- Frame of a 132 kW air-cooled motor: holds the stator, joins two end shields, sheds 5.6 kW. 300 a year.
- Stations run rearward from the flange's face; levels from the shaft's axis.
- Shields meet it at stations 35 and 552, each with a 299.94 mm spigot 10 long and eight M12 screws at (±98, ±129) and (±129, ±98).
- Steel core 300.35 across, stations 100 to 460; 1680 N m, with the core at 115 °C and the housing at 105. Two M8 lock screws below, at 130 and 440.
- M20 mounting bolts at (±129, ±129): 20 mm clear radius up to station 134.
- Air jacket from 134, inside at 173 on the flats and 184 on the diagonals. Ribs on each flat come in to 163 in the middle (11 wide) and at ±90 (14 wide), and to 165 at ±63 (20 wide). Its screws bear at ±90 on both sides and underneath, at 210 and 430.
- On top: leads 64 wide, 386 to 540, with a seal and cables beside them; M8 pillars at ±90, 228 and 418, which carry the terminal box and earth the housing.

About 155 m a year with one section suits extruded 6063, which also conducts heat well. The section is a 320 mm square round a 300 mm bore, with hollow corners that leave 21.5 mm round each mounting bolt. The die makes the bore 290 mm, so that turning it to 300 can leave the 296 mm land that stops the core.

The core is 0.35 mm oversize, so the housing is shrunk on hot. At running temperature about 0.1 mm of fit remains, and a 2 mm high land ending at station 100 stops the core.

For cooling there are 54 fins, 3.4 mm thick. On the flats most reach 170 mm from the axis, 3 short of the jacket. None stands above the upper flat, where the seal and cables lie. Before station 160 they are milled off, for the bolts.

Grooves 16 wide at ±90 give the jacket screws a floor at 143 with dimples; the pillars stand on spots 1 mm deeper, which stay free of paint because they earth the housing. Both ends are faced and tapped M12, 30 deep, with a 1 mm lead-in at the bore.

The part in CadQuery (millimetres):

```python
"""Housing. z = 0 is its front end, at station 35; z runs rearward and y up."""

import math
import cadquery as cq

FLANGE = 320
FLANGE_T = 35
MOUNT_PCD = 365
SHIELD_SCREW_AT = (98, 129)
LEAD_IN = 1
PITCH = {2.5: 0.45, 3: 0.5, 4: 0.7, 5: 0.8, 6: 1, 8: 1.25, 10: 1.5, 12: 1.75, 20: 2.5}
HOUSING_END, HOUSING_BORE = 552, 300
HOUSING_L = HOUSING_END - FLANGE_T
FIN_GROOVES = [(40.5, 3, 155), (48.5, 3, 153), (64, 12, 146), (76, 3, 152), (90, 16, 143)]  # middle, width, floor
BOLT_ROOM_R, DIE_EDGE = 21.5, 0.8
SHIELD_THREAD_L = 30
SHOULDER_BORE, SHOULDER_START = 296, 50  # the land against which the stator's core stops
LEAD_WINDOW_W, LEAD_WINDOW, LEAD_WINDOW_R = 64, (386, 540), 9
LOCK_SCREWS_AT = (130, 440)  # their tips run in a notch of the core, and clock it as it is lowered in
DIMPLE_D, DIMPLE_DEPTH = 9, 3
JACKET = 354
JACKET_WALL = 4
HEIGHT = JACKET / 2
JACKET_PLAY = 3  # a side, more than the two extrusions stray; the jacket's screws centre it
SCREW_RIB_AT = 90
SIDE_HOLES_AT = (210, 430)
JACKET_SCREW_SIDES = [(1, 0), (-1, 0), (0, -1)]  # when it hangs by its lugs, the motor stands on the four screws underneath
DUCT_FINS_AT, DUCT_FIN_T, DUCT_FIN_PITCH, DUCT_FIN_ROOT_R = 160, 3.4, 8, 0.5
DUCT_FIN_L = 28  # from the tip to well inside the wall
FLAT_FINS, FLAT_FINS_MIDDLE, FLAT_FIN_TIP = 5, 28.5, HEIGHT - JACKET_WALL - JACKET_PLAY  # on each side of the jacket's middle rib
CORNER_FINS, CORNER_FIN_TIP = 4, 180.5
FINNED_GROOVE = FIN_GROOVES[2]  # one fin stands in its middle
CORE_AT = 100
BOX_L = 242
BOX_FRONT = 202
BOX_AT = BOX_FRONT + BOX_L / 2
PILLAR_HOLE = 17
PILLAR_LEVEL = FIN_GROOVES[-1][2] - 1
BOX_THREAD_L = 14
BOX_SCREWS = (2 * SCREW_RIB_AT, 190)


def corners_of(width, length):
    return [(i * width / 2, j * length / 2) for i, j in ((1, 1), (-1, 1), (-1, -1), (1, -1))]


def lean(height, angle):
    return height * math.tan(math.radians(angle))


SHIELD_SCREWS = [p for a, b in (SHIELD_SCREW_AT, SHIELD_SCREW_AT[::-1]) for p in corners_of(2 * a, 2 * b)]


def turned(points):
    """A body of revolution about z through (radius, z) points."""
    return cq.Workplane("XZ").polyline(points).close().revolve(360, (0, 0, 0), (0, 1, 0))


def drill_depth(d, length):
    """Full-size depth of the core hole under a blind thread."""
    return length + 2.5 * PITCH[d]


def tapped(d, length):
    """A blind tapped hole from z = 0 down, with its core hole and the carbide drill's point."""
    core, deep = round(d - PITCH[d], 1) / 2, drill_depth(d, length)
    return turned([(0, 0), (d / 2, 0), (d / 2, -length), (core, -length), (core, -deep), (0, -deep - lean(core, 20))])


def tapped_holes(plane, places, d, length):
    hole = tapped(d, length).val()
    return cq.Workplane(plane).pushPoints(places).eachpoint(lambda loc: hole.moved(loc), useLocalCoordinates=True)


def plain_housing(start, end):
    """The housing's outline, without fins or bore, extruded from z = start to end."""
    top, e = FLANGE / 2, DIE_EDGE
    bolt = MOUNT_PCD / 2 * math.sqrt(0.5)
    room = bolt - BOLT_ROOM_R
    side = [(-room, top - e), (-room + e, top)]
    for middle, width, floor in sorted((s * m, w, f) for s in (-1, 1) for m, w, f in FIN_GROOVES):
        left, right = middle - width / 2, middle + width / 2
        side += [(left - e, top), (left, top - e), (left, floor + e), (left + e, floor)]
        side += [(right - e, floor), (right, floor + e), (right, top - e), (right + e, top)]
    side += [(room - e, top), (room, top - e), (room, bolt)]

    # Hollow corners give room for the mounting bolts and their spanner
    middle = bolt - BOLT_ROOM_R * math.sqrt(0.5)
    arc = [(middle, middle), (bolt, room)]

    outline = cq.Workplane("XY", origin=(0, 0, start)).moveTo(-room, bolt)
    for _ in range(4):
        outline = outline.polyline(side, includeCurrent=True).threePointArc(*arc)
        side = [(y, -x) for x, y in side]
        arc = [(y, -x) for x, y in arc]
    return outline.close().extrude(end - start)


def fin_comb(count, tip, middle=0):
    """Round-tipped fins side by side, along x to their tips."""
    return (
        cq.Workplane("XY", origin=(0, 0, DUCT_FINS_AT - FLANGE_T))
        .center(tip - DUCT_FIN_L / 2, middle)
        .rarray(1, DUCT_FIN_PITCH, 1, count)
        .slot2D(DUCT_FIN_L, DUCT_FIN_T)
        .extrude(HOUSING_END - DUCT_FINS_AT)
    )


def finned_housing():
    """The finned length. Nothing stands above its upper flat, which carries the leads' seal and the cables."""
    combs = [(fin_comb(CORNER_FINS, CORNER_FIN_TIP), (45, 135, 225, 315))]
    for s in (1, -1):
        combs.append((fin_comb(FLAT_FINS, FLAT_FIN_TIP, s * FLAT_FINS_MIDDLE), (180, 270, 0)))
        combs.append((fin_comb(1, FLANGE / 2, s * FINNED_GROOVE[0]), (0, 90, 180, 270)))
    fins = cq.Compound.makeCompound(
        [fin for comb, angles in combs for a in angles for fin in comb.rotate((0, 0, 0), (0, 0, 1), a).solids().vals()]
    )
    plain = plain_housing(DUCT_FINS_AT - FLANGE_T, HOUSING_L)
    wall = plain.val()
    return (
        plain.union(fins)
        .edges("|Z")
        .filter(lambda e: wall.distance(e) < 0.01 and fins.distance(e) < 0.01)
        .fillet(DUCT_FIN_ROOT_R)
    )


def top_plane(level):
    """On top of the housing: x across, y the station."""
    return cq.Plane((0, level, -FLANGE_T), (-1, 0, 0), (0, 1, 0))


def side_plane(side, reach):
    """On the side that faces the way side = (x, y), z outward: x across, y the station."""
    return cq.Plane((side[0] * reach, side[1] * reach, -FLANGE_T), (-side[1], side[0], 0), (*side, 0))


housing = plain_housing(0, DUCT_FINS_AT - FLANGE_T).union(finned_housing())

bore, shoulder = HOUSING_BORE / 2, SHOULDER_BORE / 2
housing = housing.cut(
    turned(
        [
            (0, 0),
            (bore + LEAD_IN, 0),
            (bore, LEAD_IN),
            (bore, SHOULDER_START - FLANGE_T),
            (shoulder, SHOULDER_START - FLANGE_T),
            (shoulder, CORE_AT - FLANGE_T),
            (bore, CORE_AT - FLANGE_T),
            (bore, HOUSING_L - LEAD_IN),
            (bore + LEAD_IN, HOUSING_L),
            (0, HOUSING_L),
        ]
    )
)

for z, direction in ((HOUSING_L, 1), (0, -1)):
    end_plane = cq.Plane((0, 0, z), (1, 0, 0), (0, 0, direction))
    housing = housing.cut(tapped_holes(end_plane, SHIELD_SCREWS, 12, SHIELD_THREAD_L))

# The lead opening
window = (
    cq.Workplane("XY")
    .box(LEAD_WINDOW_W, 20, LEAD_WINDOW[1] - LEAD_WINDOW[0])
    .edges("|Y")
    .fillet(LEAD_WINDOW_R)
    .translate((0, FLANGE / 2 - 10, sum(LEAD_WINDOW) / 2 - FLANGE_T))
)
housing = housing.cut(window)

lock_holes = (
    cq.Workplane(side_plane((0, -1), FLANGE / 2))
    .pushPoints([(0, y) for y in LOCK_SCREWS_AT])
    .circle(4)
    .extrude(-15)
)
housing = housing.cut(lock_holes)

box_screw_places = [(x, BOX_AT + y) for x, y in corners_of(*BOX_SCREWS)]
pillar_holes = (
    cq.Workplane(top_plane(PILLAR_LEVEL))
    .pushPoints(box_screw_places)
    .circle(PILLAR_HOLE / 2)
    .extrude(FLANGE / 2 - PILLAR_LEVEL)
)
housing = housing.cut(pillar_holes)
housing = housing.cut(tapped_holes(top_plane(PILLAR_LEVEL), box_screw_places, 8, BOX_THREAD_L))

for side in JACKET_SCREW_SIDES:
    dimples = (
        cq.Workplane(side_plane(side, FIN_GROOVES[-1][2]))
        .pushPoints([(k * SCREW_RIB_AT, y) for k in (1, -1) for y in SIDE_HOLES_AT])
        .circle(DIMPLE_D / 2)
        .extrude(-DIMPLE_DEPTH)
    )
    housing = housing.cut(dimples)

result = housing
```
